Between a motor shaft and a rubber coupling boot sits a small driver that the user slides off with the impeller at each cleaning. The ceramic shaft is 3.92 mm across. Over its last 8 mm it has a flat 1.4 mm from the axis, and the step where the flat begins is the datum and end stop. The boot's socket is 8.5 mm deep from there. Its free section is a 6.6 mm circle with four lobes at 90 degrees, 2.2 mm wide and reaching 4.9 mm from the axis. A stall puts 0.16 N m through the driver, in seawater. 40,000 a year are needed.

The flat is the critical contact. The play in the bore lets the shaft turn about 9 degrees before it drives, so at stall only one edge of its flat bears, 8 mm long, with a lever of about 1.15 mm: 0.16 N m / 1.15 mm = 139 N, or 17 N per millimetre of edge. Acetal yields at about 65 N/mm², so the edge beds in until a strip about 0.27 mm wide carries it, which leaves a dent about 0.03 mm deep. Acetal should carry this, which a stall test must confirm; it slides easily on ceramic and ignores seawater.

The bore is 4.1 mm with its flat 1.5 mm from the axis, so there is about 0.1 mm of play for pushing on by hand. The step on the shaft stops the insert.

Outside, it repeats the boot's section 0.1 mm larger all round: a 6.8 mm circle and four lobes, 2.4 mm wide, reaching 5 mm. The rubber then grips without glue. The thinnest wall is about 1.3 mm. Length is 8.5 mm, the full depth of the socket. It is injection moulded, drafted outside, with a straight bore.

The part in CadQuery (millimetres):

```python
"""Drive insert. Slides on the shaft's flat up to its shoulder, at Z = 0.

The cage round the impeller, closed by an end cap, keeps the impeller on.
"""

import math

import cadquery as cq

DRAFT = 0.5
BORE = 4
FLAT_AT = 1.4
HUB_L = 10
BOOT_T = 1.5


def polar(radius, angle):
    return (
        radius * math.cos(math.radians(angle)),
        radius * math.sin(math.radians(angle)),
    )


def lobes(grow):
    """The insert's four-lobed section, enlarged all round by grow."""
    core = 3.4 + grow
    tip = 5 + grow
    half_width = 1.2 + grow
    shoulder = tip - half_width  # centre of the lobe's round end
    root = math.degrees(math.asin(half_width / core))
    end = math.degrees(math.atan2(half_width, shoulder))
    end_radius = math.hypot(shoulder, half_width)

    section = cq.Workplane("XY").moveTo(*polar(core, 45 - root))
    for angle in (45, 135, 225, 315):
        section = (
            section.lineTo(*polar(end_radius, angle - end))
            .threePointArc(polar(tip, angle), polar(end_radius, angle + end))
            .lineTo(*polar(core, angle + root))
            .threePointArc(polar(core, angle + 45), polar(core, angle + 90 - root))
        )
    return section.close()


bore = (
    cq.Sketch()
    .circle(BORE / 2 + 0.05)
    .push([(0, FLAT_AT + 1.1)])
    .rect(BORE, 2, mode="s")
    .reset()
)

insert = (
    lobes(0)
    .extrude(HUB_L - BOOT_T, taper=DRAFT)
    .cut(cq.Workplane("XY").placeSketch(bore).extrude(HUB_L))
)

result = insert
```
